Two hinged doors close an opening 700 wide and 500 high in a cabinet's steel side panel. This part carries their pivots, one above the opening and one below, the same piece in both places: 200 a year.

Measure inward from the panel's inner face and sideways from the opening's middle.
- Pivot pins, 5 mm, pressed in: 8.8 inward, at ±338.
- Magnetic latch, two M4 screws: 32.8 inward, at ±22. It hangs from the upper piece; on the lower one, one of these holes takes the cabinet's earth lead.
- Eyes for a stay cord or an earth lead, M4: 32.8 inward, at ±188.

The face toward the doors is level with the opening's edge. Each door weighs 2 kg with its centre 164 from its pivot, so a pin takes 20 N down and about 6 N sideways. The part joins the panel for good and must conduct to it. Nothing stands within 100 mm behind the panel here.

The forces are small. What counts is that the pins stand square and that M4 threads hold without nuts, which would have to be held blind from the opening.

A flat strip of 4.76 mm S235 does both. It gives M4 nearly seven turns at 0.7 pitch and grips a 5 mm pin over almost its own diameter. Thinner sheet would need weld nuts and bosses. Steel also welds to the panel and carries the earth.

The strip is 45 wide, which leaves 12 mm behind the latch's screws. At 730 long it passes the opening by 15 at each end, for the weld.

It is laser cut. The holes are then drilled in a jig, and the pin holes reamed to 4.97 for the press fit. All holes are symmetrical about the middle and go right through, so one piece serves above and below. They are masked when the welded cabinet is coated, the M4 ones with 10 mm discs on both faces, because an earth lead's 9 mm lug must lie on bare steel and no paint may get into the threads from behind.

CAD program (CadQuery, mm):

```python
"""Door rail. X runs outward from the cabinet's middle, so the panel's inner face is at x = 598.79; Y starts at the opening's middle."""

import cadquery as cq

WIDTH = 1200
SKIN = 1.21
HALF_W = WIDTH / 2
OPENING_W = 700
DOOR_GAP = 2
PIVOT_IN = 10
PIVOT_D = 5
PIVOT_X, PIVOT_Y = HALF_W - PIVOT_IN, OPENING_W / 2 - DOOR_GAP - PIVOT_IN
DOOR_RAIL_W = 45
DOOR_RAIL_T = 4.76
LATCH_X = HALF_W - 34
LATCH_HOLES = 22
PIVOT_PRESS = 0.03
STUD_OUT = 150

edge = HALF_W - SKIN
stud_y = PIVOT_Y - STUD_OUT

result = (
    cq.Workplane("XY")
    .box(DOOR_RAIL_W, OPENING_W + 30, DOOR_RAIL_T, centered=(True, True, False))
    .translate((edge - DOOR_RAIL_W / 2, 0, 0))
    .faces(">Z").workplane(origin=(0, 0, 0))
    .pushPoints([(PIVOT_X, -PIVOT_Y), (PIVOT_X, PIVOT_Y)])
    .hole(PIVOT_D - PIVOT_PRESS)
    # A tapped hole is drawn at its major diameter.
    .faces(">Z").workplane(origin=(0, 0, 0))
    .pushPoints([(LATCH_X, y) for y in (-LATCH_HOLES, LATCH_HOLES, -stud_y, stud_y)])
    .hole(4)
)
```
